- Clamps a rubber wiper seal in the underside of a robotic mower. A motor cup slides up and down through the seal.
- Datum: the seat face in the chassis, facing down, centred on the cup's axis.
- Recess for this part: 96.4 mm across and 2.5 mm deep below the seat face.
- Wiper flange: 80 mm across, 2 mm thick, in a pocket 1.6 mm deep, so it is squeezed by 0.4 mm.
- The wiper's lip hangs down through the middle; its root is 73.2 mm across.
- Six pilot holes for 2.9 mm screws on a radius of 44 mm, the first at 30°, then every 60°.
- The flange must be pressed evenly, also between screws.
- Wet grass and splashing water. 20,000 a year.

Even pressure between screws is the point, and the recess is only 2.5 mm deep. Taking the squeezed rubber at 1 N/mm², the 770 mm² under the ring push back with about 770 N, or 3.2 N for each millimetre round it. The screws are 44 mm apart. As a straight beam between them, a steel ring 11.2 mm wide and 1.5 mm thick bows by about 0.05 mm. Glass-filled plastic is some forty times less stiff and would bow by about 2 mm at that thickness, so it would need more depth than there is.

The ring is therefore blanked from galvanised strip, flat, with six 3.2 mm holes. Its 96 mm outside centres it in the recess, and its 73.6 mm bore clears the lip's root by 0.2 mm. Outside the wiper's pocket it lies on the chassis itself, so the screws can't squeeze the rubber further than intended. Tumbling takes off the burrs that could cut the lip.

The part in CadQuery (millimetres):

```python
"""Wiper retainer. Clamps the wiper, and lies on the chassis itself at its screws. z points up from the ring's lower face; its upper face, at z = 1.5, lies on the seat face."""

import math
import cadquery as cq


def polar(radius, degrees, x=0):
    return x + radius * math.cos(math.radians(degrees)), radius * math.sin(math.radians(degrees))


RETAINER_D, RETAINER_BORE, RETAINER_T = 96, 73.6, 1.5
RETAINER_SCREWS = [polar(44, 30 + 60 * k) for k in range(6)]      # under the pilot holes in the chassis

result = (
    cq.Workplane("XY")
    .circle(RETAINER_D / 2)
    .circle(RETAINER_BORE / 2)
    .pushPoints(RETAINER_SCREWS)
    .circle(1.6)
    .extrude(RETAINER_T)
)
```
